- Closes the rear of a bathroom wall cabinet, carries a mirror and keeps the box square.
- The opening is 230 mm wide and 650 mm high. All four boards around it have a groove 4 mm deep and 6.4 mm wide.
- The mirror, 227 × 647 × 4 mm and 1.5 kg, is stuck to the front face with two strips of foam tape, 25 × 600 mm.
- The cabinet's weight does not hang on this part.
- It is slid in from one side before the last upright goes on.
- Steam reaches both faces.
- 10,000 a year.

A flat panel that only carries a 1.5 kg mirror can be a plain sawn rectangle. I make it of 6 mm MDF faced on both sides, which keeps steam out of the board front and rear and gives the tape a smooth, sealed surface. Faced on one side only, it would take up moisture at the rear and bow.

It measures 237 × 657 mm, so it enters each groove by 3.5 mm. The remaining 0.5 mm at each edge keeps it from touching the groove's floor before the box's joints close. In thickness there is 0.4 mm of room, enough to slide it in and to hold glue.

Once glued on all four edges, it stops the box from racking. The same grooves cover its cut edges, so it needs no edge band. There are no holes, because nothing is screwed to it.

The part in CadQuery (millimetres):

```python
"""Back. Lying with its mirror face at z = 0."""

import cadquery as cq

WIDTH = 260
HEIGHT = 700
BOARD = 15
HORN = 10  # the sides run past the top and the bottom
INSIDE = WIDTH - 2 * BOARD
DECK_Z = HEIGHT / 2 - HORN - BOARD / 2  # from mid-height to the middle of the top or bottom
OPENING = 2 * DECK_Z - BOARD
BACK = 6
BACK_LAP = 3.5
BACK_WIDTH, BACK_HEIGHT = INSIDE + 2 * BACK_LAP, OPENING + 2 * BACK_LAP

back = cq.Workplane("XY").rect(BACK_WIDTH, BACK_HEIGHT).extrude(-BACK)

result = back
```
